We need 30,000 housings a year for an SFF-8482 plug that stands on a circuit board and takes 25 N from the backplane. Sizes are in mm, from the board's face, the row's middle and the contact face. The standard sets a tongue 33.43 wide, 4.90 long and 1.23 thick, ending at 9.93; a key 4.85 wide and 2.25 thick, 5.08 off centre; and post channels 2.40 wide spanning 41.13. It holds 22 blades 0.84 wide at 1.27 pitch and seven 0.5 wide at 0.80 under the key, 1.27 down, all 0.25 thick, with noses dipping 0.61 and soldered tails. Board locating holes of 1.3 and 0.9 lie at ±18.9, 0.55 below the contact face, the larger away from the key. Rivets of 2.3 at ±25, 0.75 below, grip 2.45. On the larger hole's side an M3 screw, 3.6 below and 2.8 off the board, reaches in to 26.6.

The tongue is thin and slotted for 29 blades, and the tails are soldered close by, so the material is PPS with 40% glass. It is injection moulded along the mating axis, with 0.5° of draft.

The base starts 3.0 mm above the board, which leaves an opening for the tails. Each blade has a slot along the tongue, and under it a narrower way for its nose, which ends beneath a small lip. The way goes 0.62 mm deep, so about 0.6 mm of plastic remains behind it, and more in the key. Eight shallow pockets core out the base's rear.

Pegs of 1.2 and 0.8 mm fit the two board holes one way round only. The middle 41.5 mm of the underside is relieved by 0.25 mm, so the housing stands on the board around the rivets and clamping does not bow it. One ear is scalloped to 3.4 mm diameter, because the M3 screw would otherwise hit it.

CAD program (CadQuery, mm):

```python
"""Plug housing."""

from math import radians, tan
import cadquery as cq

TRAY_W, TRAY_MID = 101.6, 20.68  # SFF-8301 drive width; SFF-8323 connector offset
NEAR = TRAY_MID - TRAY_W / 2
TAP_Z = 11.7
NEAR_TAP_X = -2.8
TRAY_SCREW_REACH, TRAY_SCREW_ROOM = 3.5, 3.4  # the near ear's scallop for the M3 screw: depth, measured inwards from NEAR, and diameter
TOP_Z = 17.3
BLADE_Z, DRAFT = 15.3, 0.5
LEAN = tan(radians(DRAFT))
PITCH, B_PITCH, END_PIN, KEY_AT = 1.27, 0.8, 15.875, 5.08  # SFF-8482
MAIN_PINS = {f"S{n + 1}": END_PIN - n * PITCH for n in range(7)} | {f"P{15 - n}": n * PITCH - END_PIN for n in range(15)}
B_PINS = {f"S{11 + n}": KEY_AT - n * B_PITCH for n in range(-3, 4)}  # second port, under the key
LONG_PINS = {"S1", "S4", "S7", "S8", "S11", "S14", "P3", "P4", "P5", "P6", "P7", "P10", "P12", "P13"}
BODY_W, EAR_H, EAR_TOP, EAR_R = 55.5, 5.5, TOP_Z - BLADE_Z, 0.4
RIVET_SPAN, RIVET_DROP, RIVET_HOLE = 50.0, 0.75, 2.5
PEGS = {-18.9: 1.2, 18.9: 0.8}
PEG_DROP = 0.55
PEG_L = 0.65
UNDERSIDE_W, UNDERSIDE_H = 41.5, 0.25
STRIP = 0.25
PLAY = 0.04
TAIL_W = 0.45
PLUG_H, PLUG_W, PLUG_T, PLUG_EAR, GUSSET = 9.93, 42.73, 4.0, 2.45, 1.1
TONGUE_W, TONGUE_L, TONGUE_T, TONGUE_TOP, LEAD_IN = 33.43, 4.9, 1.23, -0.07, 0.3  # the thickness is taken over the blades
BASE_Z = PLUG_H - TONGUE_L
KEY_W, KEY_T = 4.85, 2.25
GUIDE_GAP, CHANNEL_SPAN, CHANNEL_T, GUIDE_CHAMFER = 37.2, 41.13, 2.4, 0.5
POCKET, POCKET_FLOOR, POCKET_DEPTH = (3.0, 2.3), (1.3, 0.9), 2.0  # for the noses of the backplane's posts
OPENING_W, OPENING_H = 34.5, 3.0
CORING, KEY_CORING, CORING_TOP = (2.9, 0.5), (4.0, 0.8), 1.2  # pockets in the base's rear face
CORINGS_Y = [MAIN_PINS[f"P{n}"] for n in range(2, 15, 3)] + [(MAIN_PINS[a] + MAIN_PINS[b]) / 2 for a, b in (("S2", "S3"), ("S5", "S6"))]
CORING_DEPTH = 1.2
BLADE_W, LONG, SHORT = 0.84, 4.4, 3.9
B_BLADE_W, B_TAIL_W, B_FACE = 0.5, 0.3, -1.27  # the second port's blades
MAIN_ROW, B_ROW = (0, -1, BLADE_W, TAIL_W), (B_FACE, 1, B_BLADE_W, B_TAIL_W)  # face, way into the tongue, width, width of tail and nose
TUCK = 0.12
NOSE_WAY = (0.3, 0.62)  # depths of the lip and of the nose's way under the blade's face
POST_TIPS = 38.07


def span(width, middle=0):
    return middle - width / 2, middle + width / 2


def block(across, up, bottom, height, taper=0):
    """A rectangle between two limits each way, extruded upwards from the height of its bottom."""
    (a0, a1), (b0, b1) = across, up
    middle = ((a0 + a1) / 2, (b0 + b1) / 2, bottom)
    return cq.Workplane("XY", origin=middle).rect(a1 - a0, b1 - b0).extrude(height, taper=taper)


def gauged(across, up, bottom, height):
    """A drafted block whose sizes hold halfway along it."""
    grown = [(low - LEAN * height / 2, high + LEAN * height / 2) for low, high in (across, up)]
    return block(*grown, bottom, height, DRAFT)


def funnel(x, bottom, floor, height, mouth):
    """A loft between two rectangles, one above the other."""
    return cq.Workplane("XY", origin=(x, 0, bottom)).rect(*floor).workplane(offset=height).rect(*mouth).loft()


def mirrored(half):
    return half + [(-a, b) for a, b in reversed(half)]


def ears(gap, thickness, hole):
    """The two ears of a housing, gap apart."""
    low, high = EAR_TOP - EAR_H, EAR_TOP
    ear = (
        cq.Workplane("XY")
        .moveTo(gap / 2, low)
        .lineTo(BODY_W / 2 - EAR_R, low)
        .tangentArcPoint((EAR_R, EAR_R))
        .lineTo(BODY_W / 2, high - EAR_R)
        .tangentArcPoint((-EAR_R, EAR_R))
        .lineTo(gap / 2, high)
        .close()
        .extrude(thickness, taper=DRAFT)
    )
    rivet = cq.Workplane("XY").center(RIVET_SPAN / 2, -RIVET_DROP).circle(hole / 2).extrude(2 * thickness, both=True)
    return ear.cut(rivet).mirror("YZ", union=True)


def underside():
    """The housing stands on the board round the rivets only."""
    return block(span(UNDERSIDE_W), span(2 * EAR_H), 0, UNDERSIDE_H)


def pegs(hand):
    """They enter the board's two holes. A hand of -1 mirrors their places along the row, as the blades' are mirrored."""
    pair = cq.Workplane("XY", origin=(0, 0, -PEG_L))
    for y, d in PEGS.items():
        pair = pair.moveTo(hand * y, -PEG_DROP).circle(d / 2)
    return pair.extrude(PEG_L + UNDERSIDE_H)


def blade_way(pin):
    """The slot through the plug's base and along its tongue for one blade, and under it the narrower way for its nose, which ends under a lip."""
    x, end = -(MAIN_PINS | B_PINS)[pin], BASE_Z + (LONG if pin in LONG_PINS else SHORT)
    face, inward, width, nose = MAIN_ROW if pin in MAIN_PINS else B_ROW
    seat, lip, floor = [face + inward * depth for depth in (STRIP, *NOSE_WAY)]
    side = [(seat, 0), (seat, end - TUCK), (lip, end - TUCK), (lip, end + PLAY), (floor, end + PLAY), (floor, 0)]
    slot = block(span(width + PLAY, x), sorted((face, seat)), 0, end - TUCK)
    return slot.union(cq.Workplane("YZ", origin=(x, 0, 0)).polyline(side).close().extrude((nose + PLAY) / 2, both=True))


def corings():
    pockets = [(y, *CORING) for y in CORINGS_Y] + [(KEY_AT, *KEY_CORING)]
    return [block(span(width, -y), (CORING_TOP - height, CORING_TOP), 0, OPENING_H + CORING_DEPTH) for y, width, height in pockets]


# base and guides, open underneath for the tails
section = span(BODY_W), span(PLUG_T)
plug = block(*section, 0, OPENING_H).union(block(*section, OPENING_H, PLUG_H - OPENING_H, DRAFT))
side, gap = PLUG_W / 2, GUIDE_GAP / 2
half = [(OPENING_W / 2 - LEAN * OPENING_H, OPENING_H), (OPENING_W / 2, 0), (side + GUSSET, 0), (side + GUSSET, PLUG_EAR), (side + LEAN * PLUG_H, PLUG_EAR + GUSSET),
        (side, PLUG_H), (gap + GUIDE_CHAMFER, PLUG_H), (gap + LEAN * TONGUE_L, PLUG_H - GUIDE_CHAMFER),
        (gap, BASE_Z + GUIDE_CHAMFER), (gap - GUIDE_CHAMFER, BASE_Z)]
plug = plug.intersect(cq.Workplane("XZ").polyline(mirrored(half)).close().extrude(PLUG_T, both=True))
plug = plug.union(ears(GUIDE_GAP, PLUG_EAR, RIVET_HOLE))
for hollow in [underside(), *corings()]:
    plug = plug.cut(hollow)
plug = plug.cut(
    cq.Workplane("YZ", origin=(-NEAR, TAP_Z - BLADE_Z, -NEAR_TAP_X)).circle(TRAY_SCREW_ROOM / 2).extrude(-TRAY_SCREW_REACH)
)

# guide channels with a lead-in, ending in pockets
channel_l = TONGUE_L - LEAD_IN
channel = (CHANNEL_SPAN, CHANNEL_T)
channel_floor = [size - 2 * LEAN * channel_l for size in channel]
channel_mouth = [size + 2 * LEAD_IN for size in channel]
plug = plug.cut(funnel(0, BASE_Z, channel_floor, channel_l, channel))
plug = plug.cut(funnel(0, PLUG_H - LEAD_IN, channel, LEAD_IN, channel_mouth))
for x in span(POST_TIPS):
    plug = plug.cut(funnel(x, BASE_Z - POCKET_DEPTH, POCKET_FLOOR, POCKET_DEPTH, POCKET))

# tongue with its key
tongue = (
    gauged(span(TONGUE_W), (-TONGUE_T, TONGUE_TOP), BASE_Z, TONGUE_L)
    .union(gauged(span(KEY_W, -KEY_AT), (-TONGUE_T, KEY_T - TONGUE_T), BASE_Z, TONGUE_L))
    .faces(">Z")
    .edges()
    .chamfer(LEAD_IN)
)
plug = plug.union(tongue).union(pegs(-1))
for pin in MAIN_PINS | B_PINS:
    plug = plug.cut(blade_way(pin))

result = plug
```
